This hub carries a glass code disc on a servo motor's shaft and clamps the rear bearing's inner ring. z runs from the motor's mounting face.

- Bearing ring: end face at z 138.5, flat from 20.8 to 27 across. The shaft's journal ends 0.5 short of it.
- Shaft: 9.99 diameter to z 151.5, then M8. A key 3 wide has its top 6.2 from the axis. A lock nut presses at z 155.
- Disc: glass, 18 bore, 1 thick, underside at z 152. Its track is centred on the running shaft before it is bonded.
- Ring magnet: 16 bore, 20 outside, seated at z 153.3.
- A fixed part with a 31 bore surrounds the hub.
- From cold to about 100 °C, up to 4500 rpm.
- 10,000 a year.

Glass bonded to metal is stressed when the two grow differently. Ferritic 430 grows by about 10 µm per metre and kelvin against 9 for glass; aluminium grows by 23. It resists rust without plating, which would spoil the seats.

Bore, disc seat, pilot and magnet seat are turned in one chucking, so they run true to each other. The keyway is then broached.

The foot is 25 across and presses only on the inner ring. The nut's force runs straight through the hub to that ring.

The disc rests on a narrow land, 21 across. Beyond it the flange, 29 across, lies 0.1 lower and holds a bond line of elastic adhesive. The pilot is 17.8, which gives 0.2 of play for centring the track. The magnet's seat is 15.9, and its shoulder keeps the magnet 0.3 above the disc. Beside the keyway 1.4 mm of wall remains there.

The part in FreeCAD (millimetres):

```python
"""Encoder hub. Its nut draws it against the rear bearing's inner ring. Ferritic steel grows with heat nearly as the glass disc does."""

import FreeCAD as App
import Part
from FreeCAD import Vector

LEAD_IN = 0.5
NOTCH_PLAY = 0.05
HUB_KEY = (3, 8, 1.8)  # DIN 6885 A: width, length, depth in the shaft
STUB_D = 10
REAR_BEARING, REAR_BEARING_Z = (20, 42, 12), 126.5  # 6004
REAR_BEARING_END = REAR_BEARING_Z + REAR_BEARING[2]
HUB_D, HUB_FLANGE_D, HUB_FLANGE_T, HUB_END = 25, 29, 2, 155
DISC_BORE = 18
DISC_Z = 152
DISC_PILOT = DISC_BORE - 0.2  # room to centre the code track on the running shaft before the adhesive sets
DISC_LAND_D, DISC_BOND = 21, 0.1  # the disc lies on a narrow land; beyond it is a bond line of elastic adhesive
TURN_MAGNET = (20, 16, 2)
TURN_MAGNET_Z = 153.3


def turned(*outline):
    """A body of revolution about Z, from (diameter, z) points."""
    points = [Vector(d / 2, 0, z) for d, z in outline]
    profile = Part.Face(Part.makePolygon(points + points[:1]))
    return profile.revolve(Vector(0, 0, 0), Vector(0, 0, 1), 360)


HUB_KEYWAY_TOP = STUB_D / 2 - HUB_KEY[2] + HUB_KEY[0] + 0.2
HUB_BREAK, MAGNET_SEAT_D = 0.3, TURN_MAGNET[1] - 2 * NOTCH_PLAY
HUB_NOSE = [  # from the nut's face: the magnet's seat, the disc's pilot, its land and its bond line
    (MAGNET_SEAT_D - 2 * HUB_BREAK, HUB_END), (MAGNET_SEAT_D, HUB_END - HUB_BREAK), (MAGNET_SEAT_D, TURN_MAGNET_Z),
    (DISC_PILOT - 2 * HUB_BREAK, TURN_MAGNET_Z), (DISC_PILOT, TURN_MAGNET_Z - HUB_BREAK), (DISC_PILOT, DISC_Z), (DISC_LAND_D, DISC_Z),
    (DISC_LAND_D + 2 * LEAD_IN, DISC_Z - DISC_BOND), (HUB_FLANGE_D, DISC_Z - DISC_BOND)]

flange = DISC_Z - HUB_FLANGE_T
hub = turned((STUB_D + 2 * LEAD_IN, REAR_BEARING_END), (HUB_D, REAR_BEARING_END), (HUB_D, flange), (HUB_FLANGE_D, flange), *HUB_NOSE[::-1],
             (STUB_D, HUB_END), (STUB_D, REAR_BEARING_END + LEAD_IN))
keyway = Part.makeBox(HUB_KEYWAY_TOP, HUB_KEY[0], HUB_END - REAR_BEARING_END, Vector(0, -HUB_KEY[0] / 2, REAR_BEARING_END))

result = hub.cut(keyway)
Part.show(result)
```
